Behind a thruster's propeller we need a guard that keeps weed, line and a flat hand out, yet comes off by hand so that line can be cleared. Datum: the duct's exit plane, forward positive, angles from the mounting pad.

- Exit ring: outer radius 45.4, with three notches 5.2 mm wide from radius 43.6 outward, at 60, 180 and 300°.
- Three vanes at 0, 120 and 240°, at most 2.4 mm thick. Their front edge is at +10.2, square between radius 33 and 38; there the rear edge is at about −1.
- Tail cone: radius 15.9 at −6.5 and 13.4 at −10.5.
- Propeller blades: nothing behind +15.

Fitting should take about 15 N, and a pull of about 30 N beside a vane should free it there. The water leaves at about 5 m/s, so block little of it. Sea water. 4,000 a year.

Little blockage means thin spokes, so I use glass-filled PBT for stiffness: 15 oval spokes, 1.7 mm thick, from a ring round the cone to the rim. The gaps reach 16 mm at the rim, which stops a flat hand but not a finger.

The vanes are the only things to hold on to. Each gets a fork with a stiff finger on one side and one hook on the other. The hook is 1.5 mm thick and about 12 mm long. Its barb must spring 0.65 mm to pass the vane, a strain of 1.5 × 1.5 × 0.65 / 12² = 1%, which the material stands. The 15 and 30 N are still to be tested.

The rim stands on three feet between the forks and springs back against the barbs, so the guard shouldn't rattle. A lug on each foot enters a notch, so the guard seats only where the hooks meet the vanes. Windows behind the barbs let the mould form them and admit a thin screwdriver.

The model, in FreeCAD:

```python
"""Rear guard. z runs forward from the duct's mouth, so the exit plane, the brief's datum, is at z = -43. The mounting pad is on +x."""

import math
import FreeCAD as App
import Part
from FreeCAD import Vector

DRAFT = 0.6
SLOPE = math.tan(math.radians(DRAFT))
WALL = 2.2
LEAD, EDGE = 0.3, 0.2  # lead-in chamfers, broken edges
SLIP, PLAY = 0.1, 0.2  # small reliefs, and the lugs' radial play inside SKIN_R
DUCT_R = 48.5
DUCT_L = 43
SKIN_R = 45.4  # outer radius of the exit ring, where the duct's skin closes the notches
ARM_ANGLE = 60
VANES = 3
VANE_T = 2.4
VANE_FRONT_Z = -33
SPOKES, SPOKE_T = 15, 1.7
RIM_EDGE = 0.8
REAR_RIM_R, REAR_RIM_W, REAR_RIM_H, REAR_RIM_Z = 46, 2.8, 3, -43.5
REAR_SPOKE, REAR_SPOKE_W = [(17, -51.5), (REAR_RIM_R - REAR_RIM_W, -45.2)], 3
REAR_HUB = [(16.4, -49.5), (14, -53.5)]  # bore of its ring round the cone
HOOK_R, HOOK_W, HOOK_T, FINGER_T, HOOK_PLAY = 33.5, 4, 1.5, 2.2, 0.05
HOOK_ROOT_Z, HOOK_ROOT_H, HOOK_TIP_T = -45, 3.5, 0.6
BARB, BARB_L, BARB_RISE, CATCH_PROUD, HOOK_PULL = 0.7, 3.5, 0.4, 0.2, 0.25
CATCH_Z = VANE_FRONT_Z + CATCH_PROUD - HOOK_PULL
HOOK_TIP_Z = CATCH_Z + BARB_L
HOOK_SIDE = [(HOOK_R, HOOK_ROOT_Z), (HOOK_R + HOOK_W, HOOK_ROOT_Z), (HOOK_R + HOOK_W - LEAD, HOOK_TIP_Z), (HOOK_R + LEAD, HOOK_TIP_Z)]
LUG_W, LUG_T, LUG_L, LUG_LEAD, LUG_FOOT_W = 5, 1.2, 2.5, 0.8, 8


def polygon(points):
    """A flat face from its corners."""
    return Part.Face(Part.makePolygon(points + points[:1]))


def turned(*points):
    """A body of revolution about z from (radius, z) corners."""
    section = polygon([Vector(r, 0, z) for r, z in points])
    return Part.makeSolid(section.revolve(Vector(0, 0, 0), Vector(0, 0, 1), 360))


def along_x(points, start, length):
    """A prism from (y, z) corners, running along +x from start."""
    return polygon([Vector(start, y, z) for y, z in points]).extrude(Vector(length, 0, 0))


def across_y(points, half):
    """A prism from (x, z) corners, reaching half to each side of y = 0."""
    return polygon([Vector(x, -half, z) for x, z in points]).extrude(Vector(0, 2 * half, 0))


def polar(shape, count, start=0):
    """Copies of a shape, evenly spaced about z."""
    return [shape.rotated(Vector(0, 0, 0), Vector(0, 0, 1), start + i * 360 / count) for i in range(count)]


def spoke(line, depth, overrun):
    """An oval spoke on +x along its (radius, z) centre line."""
    a, b = (Vector(r, 0, z) for r, z in line)
    length = (b - a).Length
    way = (b - a) * (1 / length)
    start = a - way * overrun
    major = way.cross(Vector(0, 1, 0)) * (depth / 2)
    oval = Part.Ellipse(start + major, start + Vector(0, SPOKE_T / 2, 0), start)
    return Part.Face(Part.Wire([oval.toShape()])).extrude(way * (length + 2 * overrun))


def make_rear_guard():
    bore, back = REAR_RIM_R - REAR_RIM_W, REAR_RIM_Z - REAR_RIM_H
    (r0, z0), (r1, z1) = REAR_HUB
    side, taper = VANE_T / 2 + HOOK_PLAY, (CATCH_Z - HOOK_ROOT_Z) * SLOPE
    toe, knee, heel = HOOK_R - WALL, HOOK_R + HOOK_W, HOOK_ROOT_Z - HOOK_ROOT_H

    # Rim, behind the duct's exit
    rim = turned((bore, REAR_RIM_Z), (REAR_RIM_R, REAR_RIM_Z), (REAR_RIM_R - SLIP, back), (bore, back))
    rim_edges = [e for e in rim.Edges if isinstance(e.Curve, Part.Circle) and abs(e.Curve.Radius - (REAR_RIM_R - SLIP)) < 1e-4]
    guard = rim.makeFillet(RIM_EDGE, rim_edges)

    # Ring round the cone, and spokes
    ring = turned((r0, z0), (r0 + WALL - LEAD, z0), (r0 + WALL - LEAD, REAR_SPOKE[0][1]), (r0 + 1, z1), (r1, z1))
    bar = spoke(REAR_SPOKE, REAR_SPOKE_W, 2).common(
        turned((r0 + LEAD, z1), (r0 + LEAD, REAR_RIM_Z), (bore + 1, REAR_RIM_Z), (bore + 1, z1)))
    guard = guard.multiFuse([ring] + polar(bar, SPOKES, ARM_ANGLE)).removeSplitter()

    # Feet and their lugs
    inner, outer = SKIN_R - PLAY - LUG_T, SKIN_R - PLAY
    lug = turned((inner - LEAD, REAR_RIM_Z), (REAR_RIM_R - SLIP, REAR_RIM_Z), (REAR_RIM_R - SLIP, -DUCT_L), (outer, -DUCT_L), (outer, LUG_L - LUG_LEAD - DUCT_L),
                 (outer - LUG_T / 2, LUG_L - DUCT_L), (inner, LUG_L - DUCT_L), (inner, -DUCT_L), (inner - LEAD, -DUCT_L))
    half = [(LUG_FOOT_W / 2, back), (LUG_FOOT_W / 2, -DUCT_L), (LUG_W / 2, -DUCT_L), (LUG_W / 2, LUG_L - LUG_LEAD - DUCT_L),
            (LUG_W / 2 - LUG_LEAD, LUG_L - DUCT_L)]
    lug = lug.common(along_x(half + [(-y, z) for y, z in reversed(half)], 0, DUCT_R))
    guard = guard.multiFuse(polar(lug, VANES, ARM_ANGLE)).removeSplitter()

    # A fork round each vane: hook and finger, flared at their tips, on a frame with a window behind the barb
    hook = along_x([(side + taper, HOOK_ROOT_Z), (side + HOOK_T + 2 * taper, HOOK_ROOT_Z), (side + HOOK_T - SLIP / 2, HOOK_TIP_Z), (side + HOOK_T - HOOK_TIP_T, HOOK_TIP_Z),
                    (side - BARB, CATCH_Z + BARB_RISE + EDGE), (side - BARB, CATCH_Z + BARB_RISE), (side, CATCH_Z)], HOOK_R, HOOK_W)
    finger = along_x([(-side - taper, HOOK_ROOT_Z), (-side, CATCH_Z), (HOOK_TIP_T - side - FINGER_T, HOOK_TIP_Z), (SLIP / 2 - side - FINGER_T, HOOK_TIP_Z),
                      (-side - FINGER_T - taper, HOOK_ROOT_Z)], HOOK_R, HOOK_W)
    outline = across_y(HOOK_SIDE, HOOK_W)
    frame = across_y([(toe, HOOK_ROOT_Z), (knee, HOOK_ROOT_Z), (bore + 1, REAR_RIM_Z - LEAD), (bore + 1, back + LEAD), (knee, heel), (toe, heel)],
                     side + taper + FINGER_T)
    window = Part.makeBox(HOOK_W, 2 * (side + taper), HOOK_ROOT_H, Vector(HOOK_R, -side - taper, heel))
    fork = frame.multiFuse([hook.common(outline), finger.common(outline)]).cut(window).removeSplitter()
    return guard.multiFuse(polar(fork, VANES)).removeSplitter()


result = make_rear_guard()
Part.show(result)
```
